When a measuring machine's carriage runs past its travel, a flat inductive switch must notice. This part is the target that the carriage carries over it, one at each end.

Datum: the carriage's side face and the top of the beam below. The switch lies on the beam, 18 mm wide and 10 mm high, and senses any metal up to 5 mm above it. At the end of travel its coil's centre is 27 mm out from the carriage's side. It must trip 2 mm later, and stay tripped while the carriage runs on another 22 mm to its hard stop.

The side face is usable from 24 to 38 mm above the beam and can take small threads. Nothing may touch the switch. The only load is the part's own weight at gentle acceleration. 200 a year.

The target has to be a flat tongue sticking out from a vertical face, so a piece of angle fits: 25 x 25 x 3 mm in 6063, sawn 24 mm long and drilled. The switch senses all metals, so aluminium will do.

The lower leg lies 12.5 mm above the beam, 2.5 mm over the switch. That is half its range, so neither height errors nor a knock matter much. The leg reaches out 25 mm, and its tip arrives over the coil's centre 2 mm past the travel's end. At the hard stop the coil is 3 mm from the carriage and still covered. At 24 mm wide it overlaps the switch by 3 mm on each side.

The upright leg ends 37.5 mm above the beam. Two 4.5 mm holes, 12 mm apart, sit at 31 mm, well inside the usable face.

The model, in build123d:

```python
"""Limit vane. x = 0 is the carriage's side face, z = 0 the lower leg's underside, 12.5 mm above the beam."""

from build123d import *

UP = (0, 0, 1)
RIGHT = (1, 0, 0)
BOTH = (-1, 1)
CUT = Mode.SUBTRACT
CLEAR = {3: 3.4, 4: 4.5, 5: 5.5, 6: 6.6, 8: 9, 10: 11}
ANGLE_T = 8
ANGLE_R = 4
VANE, VANE_T, VANE_W, VANE_BOLT = 25, 3, 24, (6, 18.5)


def frame(origin, z=UP, x=None):
    return Location(Plane(origin, x_dir=x, z_dir=z))


def seats(base, normal, points):
    """Where screws bear: z points out of the face."""
    return [base * frame(p, normal) for p in points]


HERE = Location()
VANE_SCREWS = seats(HERE, RIGHT, [(VANE_T, s * VANE_BOLT[0], VANE_BOLT[1]) for s in BOTH])


def outline(points, radius=0):
    """A closed outline; a third number is that corner's radius."""
    with BuildSketch() as sketch:
        Polygon(*[p[:2] for p in points], align=None)
        for p in points:
            if r := (p[2] if len(p) > 2 else radius):
                fillet(sketch.vertices().sort_by_distance((p[0], p[1], 0))[0], r)
    return sketch.sketch


def span(half):
    return -half, half


def prism(sketch, ends, plane=Plane.XY, mode=Mode.ADD):
    extrude(plane.offset(ends[0]) * sketch, ends[1] - ends[0], dir=plane.z_dir, mode=mode)


def turned(profile, mode=Mode.ADD):
    """Revolves (radius, z) corners about z."""
    revolve(Plane.XZ * outline(profile), Axis.Z, mode=mode)


def holes(at, profile):
    with BuildPart() as cutter:
        turned([(0, profile[0][1]), *profile] + ([(0, profile[-1][1])] if profile[-1][0] else []))
    with Locations(*at):
        add(cutter.part, mode=CUT)


def through(at, d, depth, above=0):
    holes(at, [(d / 2, above), (d / 2, -depth)])


def angle_section(a, b, t=ANGLE_T, r=ANGLE_R):
    return [(0, 0, 0.5), (a, 0, 0.5), (a, t, 0.5), (t, t, r), (t, b, 0.5), (0, b, 0.5)]


VANE_SECTION = angle_section(VANE, VANE, VANE_T, 2)

with BuildPart() as part:
    prism(outline(VANE_SECTION), span(VANE_W / 2), Plane.XZ)
    through(VANE_SCREWS, CLEAR[4], VANE_T)

result = part.part
```
